A welded compressor capsule, estimated at 23 kg, stands on three rubber grommets. Design the leg that joins it to one of them; the three are equal and 120° apart, so 1,200 are needed a year.

Radii are from the capsule's upright axis, heights from the base plate's top.

- Capsule: the steel bottom is flat at height 7.96 out to radius 40.25, then curves upward with a 26 mm radius.
- Grommet: axis at radius 92. Its shoulder, 34 mm across, lies at height 20. Above that is a groove 3.42 mm high round a 20 mm neck.

Each leg carries 75 N. When the motor stalls, its 14 N m add 51 N sideways at the grommet. The capsule shakes at 48 Hz for years. The leg must not touch the base plate. Surroundings are dry and warm.

The leg has to start under the capsule's flat bottom and end 15.5 mm higher, in the groove of a grommet. A single strip of S235 does this with two bends: laser-cut, cranked and welded on. Mild steel welds well to the capsule.

The groove sets the thickness at 3.42 mm, so the leg cannot rattle in it. At 36 mm wide, with a round end, it covers the grommet's whole 34 mm shoulder. Bending is greatest where the flat bottom ends: 75 × 51.75 / (36 × 3.42² / 6) = 55 MPa, well under the steel's 235. That covers the standing load, not the shaking: the ends of the welds last for years only if the stress there swings by less than about 20 MPa in all, which ±13 N at the grommet would cause. A strain gauge beside a weld end on the first running capsule has yet to show this.

The strip rises at 45° from radius 52. There its middle passes only 0.2 mm from the curved bottom, but its edges, where a weld would run, stand 2.1 mm off, as the capsule is round and the strip is flat across. So it is welded along the flat bottom only, as the sum above assumes. It begins at radius 14, where the corners of neighbouring legs are still 6 mm apart. Its lowest face stays 4.5 mm above the base plate. The leg is painted with the capsule.

The model, in build123d:

```python
"""Capsule leg. Its upper face at z = 0 lies under the bottom head."""

from build123d import *

UP = (0, 0, 1)
CUT = Mode.SUBTRACT
THIN, MEDIUM, THICK = 1.52, 1.9, 3.04  # steel sheet
BEND_R = {THIN: 1.5, MEDIUM: 2, THICK: 3}  # inside radius
RUBBER_FOOT_H = 15  # height
FOOT_H = RUBBER_FOOT_H
FLOOR = FOOT_H + THICK
HEAD_SKIRT, HEAD_LAP, HEAD_PLAY = 10, 8, 0.5  # dished heads are set into bored seats in their shells
SHELL_FROM = 54
HEAD_SEAT_D = 133
CAPSULE_HEAD = (HEAD_SEAT_D - HEAD_PLAY, 4.76, 26)  # diameter, thickness, knuckle
CAPSULE_BOTTOM = SHELL_FROM + HEAD_LAP - HEAD_SKIRT - CAPSULE_HEAD[2]
LEG_T = 3.42
LEG_R = 4
LEG_W = 36
LEG_FROM = 14
LEG_KNEE = 52
MOUNT_R = 92
MOUNT_H = 20
MOUNT_NECK_D = 20


def rod(d, start, way, length, mode=Mode.ADD):
    with Locations(Plane(start, z_dir=way)):
        Cylinder(d / 2, length, align=(Align.CENTER, Align.CENTER, Align.MIN), mode=mode)


def disc(d, z0, z1, at=(0, 0), mode=Mode.ADD):
    rod(d, (*at, z0), UP, z1 - z0, mode)


def holes(d, places, z0, z1):
    with Locations([(*at, (z0 + z1) / 2) for at in places]):
        Cylinder(d / 2, z1 - z0, mode=CUT)


def fold(plane, line, t, start, end, r=None):
    """Folded sheet: line is the middle of its section on the plane; it runs from start to end along the plane's normal."""
    middle = (r or BEND_R[t]) + t / 2
    with BuildSketch(plane.offset(start), mode=Mode.PRIVATE) as section:
        with BuildLine(mode=Mode.PRIVATE) as path:
            FilletPolyline(*line, radius=middle)
        for edge in path.edges():
            sides = [[round(edge @ k + (edge % k).cross(Vector(UP)) * side, 6) for k in (0, 0.5, 1)] for side in (t / 2, -t / 2)]
            with BuildLine():
                for a, b, c in sides:
                    Line(a, c) if edge.geom_type == GeomType.LINE else ThreePointArc(a, b, c)
                Line(sides[0][0], sides[1][0])
                Line(sides[0][2], sides[1][2])
            make_face()
    extrude(section.sketch, end - start, dir=plane.z_dir)


rise = FLOOR + MOUNT_H + LEG_T - CAPSULE_BOTTOM
with BuildPart() as leg:
    fold(Plane.XZ, [(LEG_FROM, -LEG_T / 2), (LEG_KNEE, -LEG_T / 2), (LEG_KNEE + rise, rise - LEG_T / 2), (MOUNT_R, rise - LEG_T / 2)], LEG_T, -LEG_W / 2, LEG_W / 2, LEG_R)
    disc(LEG_W, rise - LEG_T, rise, (MOUNT_R, 0))
    holes(MOUNT_NECK_D, [(MOUNT_R, 0)], rise - LEG_T, rise)

result = leg.part
```
